On a cabinet's steel door sits a 7-inch touch panel, and this frame holds it there and covers its edges. 1,000 a year; indoors, up to 40 °C, next to live electronics, so it must not feed a fire.

Datum: the panel's centre and the door's front face, in mm.

- Touch panel: 165 x 100 and 6 thick, resting on a foam ring that is 3 thick when free and should be squeezed to 2. The picture and touch area to leave open is 154 x 89.
- Screws: 2.9 x 9.5 self-tapping, from behind, at x ±92, y ±56. They pass 2.2 of sheet first.
- A lamp strip 200 wide butts against the lower edge, 66 below the centre.
- Plain door area: 202 wide, and up to 67 above the centre.
- The operator's finger presses the panel towards the door.

Foam at 2 mm and a panel of 6 mm fix the inside depth at 8 mm. With a 2 mm front the frame stands 10 mm proud, and tightening its screws squeezes the foam and holds the panel against the front wall. The finger's push goes into the foam and the door, not into the frame.

I mould it in flame-retardant PC-ABS, with 2 mm walls that have 3° of draft. Outside it is 200 x 132 mm, to match the lamp strip.

The window is 157 x 92 mm at the panel, so it overlaps the glass by 4 mm all round, and its edges slope outward by 15° to let the finger reach the corners. A rib 1.5 mm thick and 2.5 mm high centres the panel with 0.8 mm of play a side. The window clears the touch area by 1.5 mm a side: with the panel hard against the rib, 0.7 mm stays clear and the frame still overlaps the glass by 3.2 mm. A window of 155 x 90 mm would clear it by only 0.5 mm, and the frame could hide 0.3 mm of it. The rib has 1° of draft a side, taken off towards its free edge, because straight sides would drag in the mould.

Four cored bosses take the screws, which go 7.3 mm into 8 mm of depth. Small fillets at the roots and the front edge ease the flow and the touch.

The part in CadQuery (millimetres):

```python
"""Bezel."""

import math

import cadquery as cq

BEZEL = (200, 132)
BEZEL_H = 10
WINDOW = (157, 92)
WALL = 2
PANEL = (165, 100)
BEZEL_SCREWS = [(x, z) for x in (-92, 92) for z in (-56, 56)]


def rounded(width, height, radius):
    return cq.Sketch().rect(width, height).vertices().fillet(radius).reset()


inside = BEZEL_H - WALL
p = (
    cq.Workplane("XY")
    .placeSketch(rounded(*BEZEL, 3))
    .extrude(BEZEL_H, taper=3)
    .faces(">Z")
    .edges()
    .fillet(1)
)
cavity = (
    cq.Workplane("XY")
    .placeSketch(rounded(BEZEL[0] - 2 * WALL, BEZEL[1] - 2 * WALL, 1.5))
    .extrude(inside, taper=3)
)
p = p.cut(cavity)

# a rib round the touch panel, thinner towards its free edge by 1 degree a side
ceiling = cq.Workplane("XY", origin=(0, 0, inside))
rib = ceiling.placeSketch(rounded(PANEL[0] + 4.6, PANEL[1] + 4.6, 2)).extrude(-2.5, taper=1)
rib = rib.cut(
    cq.Workplane("XY", origin=(0, 0, inside - 2.5))
    .placeSketch(rounded(PANEL[0] + 1.7, PANEL[1] + 1.7, 0.85))  # 1.6 at the root
    .extrude(2.5, taper=1)
)
p = p.union(rib)
p = p.edges().filter(lambda e: abs(e.Center().z - inside) < 0.1).fillet(0.6)

boss = cq.Solid.makeCone(2.9, 3.1, inside)
pilot = cq.Solid.makeCone(1.2, 1.1, inside)
screws = cq.Workplane("XY").pushPoints(BEZEL_SCREWS)
p = p.union(screws.eachpoint(lambda loc: boss.moved(loc)))
p = p.cut(screws.eachpoint(lambda loc: pilot.moved(loc)))

flare = 2 * WALL * math.tan(math.radians(15))
window = (
    cq.Workplane("XY", origin=(0, 0, inside))
    .rect(*WINDOW)
    .workplane(offset=WALL)
    .rect(WINDOW[0] + flare, WINDOW[1] + flare)
    .loft(ruled=True)
)
result = p.cut(window)
```
